Where the rod of a nitrogen cylinder leaves its front end plate, it must be guided, sealed and wiped. Measured inward from the plate's outer face, the plate has a 76 mm bore to a depth of 22 mm, with a 1 mm chamfer at its inner end; there it opens into a recess 178 mm across. The chromed rod is 44.92 mm in diameter and slides 345 mm. Gas inside reaches 25 bar. The piston comes to within 50 mm of the outer face. Outside, a gauge leaves room 90 mm across, and 60 mm along the rod is free. The cylinder lies nearly level, so no oil bath can wet the seals, and the air carries casting dust. One goes into each of 1,000 cylinders a year.

The gland is both bearing and seal carrier, so I turn it from phosphor bronze tube, with seat, bore and seal grooves in one chucking to keep them concentric.

It goes in from the gas side. An 84 mm flange rests on the plate's shoulder, so pressure seats it instead of pushing it out. The gas pushes with 2.5 × 2,950 mm² = 7.4 kN, about 12 MPa on the shoulder. The seat is 76.09 mm for a press fit, with an O-ring groove in it. Pressing closes the bore by about 0.08 mm, so I bore it 45.1 mm, and some 0.1 mm of play remains on the rod.

Inside are three grooves 53 mm across and 6.3 mm wide. The outer two hold U-cups, and the middle one holds grease that wets both lips all round, however the cylinder lies. A 4 mm groove near the outer end takes a wiper against dust. The nose stands 22 mm out of the plate to make room for all this.

From the outer end to the wiper's groove, the bore is 48 mm. At 45.1 mm, these 3 mm of bronze would leave only 0.09 mm of gap round the rod, and the dust that the wiper scrapes off would pack in there and score the chrome. The wider mouth leaves 1.5 mm, which lets the dust out, and still has a shoulder 2.5 mm high to hold the wiper.

The part in build123d (millimetres):

```python
"""Rod gland."""

import math
from collections import namedtuple
from build123d import *

END_T = 15
END_SPIGOT = 10
ROD_D = 45


def tan(a):
    return math.tan(math.radians(a))


X = Vector(1, 0, 0)
Y = Vector(0, 1, 0)
HERE = Location()


def spot(point, out, side=None):
    """A place whose z points along out and whose x points along side."""
    return Location(Plane(point, x_dir=side or (Y if abs(out.X) > 0.9 else X), z_dir=out))


def side_view(y):
    """A place to draw (x, z) outlines in, at that y; its z points to -y."""
    return spot((0, y, 0), -Y)


def outline(points, place=HERE):
    """A face through the points (x, y) or (x, y, corner radius)."""
    corners = []
    for before, (x, y, *radius), after in zip(points[-1:] + points[:-1], points, points[1:] + points[:1]):
        p = Vector(x, y)
        if not radius:
            corners.append([p])
            continue
        a, b = (Vector(*before[:2]) - p).normalized(), (Vector(*after[:2]) - p).normalized()
        half = math.acos(a.dot(b)) / 2
        leg = radius[0] / math.tan(half)
        corners.append([p + a * leg, p + (a + b).normalized() * (radius[0] / math.sin(half) - radius[0]), p + b * leg])
    edges = []
    for corner, following in zip(corners, corners[1:] + corners[:1]):
        if len(corner) == 3:
            edges.append(Edge.make_three_point_arc(*corner))
        if (following[0] - corner[-1]).length > 1e-6:
            edges.append(Edge.make_line(corner[-1], following[0]))
    face = Face(Wire(edges))
    return place * (face if face.normal_at().Z > 0 else -face)


def spun(points, place=HERE):
    """The outline (radius, z), revolved about z."""
    return place * Solid.revolve(outline(points, side_view(0)), 360, Axis.Z)


def cut(*solids):
    add(list(solids), mode=Mode.SUBTRACT)


def stepped(z, *steps, edge=0.5, bore=False):
    """A turned contour (radius, z) from z through steps (diameter, to z), with its outside corners chamfered."""
    way, points = -1 if bore else 1, []
    for k, (d, end) in enumerate(steps):
        rises = [way * (d - steps[i][0]) / 2 if 0 <= i < len(steps) else 9 for i in (k - 1, k + 1)]
        first, last = (min(edge, rise / 2) if d and rise > 0 else 0 for rise in rises)
        points += [(d / 2 - way * first, z), (d / 2, z + first)] if first else [(d / 2, z)]
        points += [(d / 2, end - last), (d / 2 - way * last, end)] if last else [(d / 2, end)]
        z = end
    return points


def bored(z, *steps, edge=0.5):
    return stepped(z, *steps, edge=edge, bore=True)


Round = namedtuple("Round", "outside bore", defaults=[()])


def turned(shape, place=HERE):
    inside = list(shape.bore) or [(0, shape.outside[0][1]), (0, shape.outside[-1][1])]
    return spun(list(shape.outside) + inside[::-1], place)


def drill(holes):
    for flat in (True, False):
        tools = []
        for h in (h for h in holes if h.flat == flat):
            r, wide = h.d / 2, (h.tap or h.ream or h.d) / 2
            mouth = [(0, 2), (h.sink / 2, 2), (h.sink / 2, 0), (wide, wide - h.sink / 2)] if h.sink else [(0, 2), (wide, 2)]
            step = [(wide, -h.length), (r, -h.length)] if h.length else []
            tools.append(spun(mouth + step + [(r, -h.depth), (0, -h.depth - (0 if flat else r / tan(59)))], h.place))
        if tools:
            cut(*tools)


END_IN = END_T + END_SPIGOT
GLAND_D = 76
GLAND_OUT, GLAND_SEAL, GLAND_BORE = 22, 16, ROD_D + 0.1  # pressing the gland in closes its bore by 0.08
ROD_SEAL_D, ROD_SEAL_W, WIPER_W, WIPER_AT, ROD_SEALS, ROD_GREASE = ROD_D + 8, 6.3, 4, -19, (-9, 9), 0  # grooves to ISO 5597
WIPER_MOUTH = ROD_D + 3  # lets out the dust that the wiper scrapes off
GLAND = Round(stepped(-GLAND_OUT, (GLAND_D - 2, 0), (GLAND_D + 0.09, GLAND_SEAL - 2), (GLAND_D - 4.8, GLAND_SEAL + 2),
                      (GLAND_D + 0.09, END_IN - 3), (GLAND_D + 8, END_IN + 1)),
              bored(-GLAND_OUT, (WIPER_MOUTH, WIPER_AT), (ROD_SEAL_D, WIPER_AT + WIPER_W),
                    *(step for z in sorted((*ROD_SEALS, ROD_GREASE)) for step in ((GLAND_BORE, z), (ROD_SEAL_D, z + ROD_SEAL_W))), (GLAND_BORE, END_IN + 1), edge=0))
shape = GLAND
holes = ()

with BuildPart() as p:
    add(turned(shape))
    drill(holes)

result = p.part
```
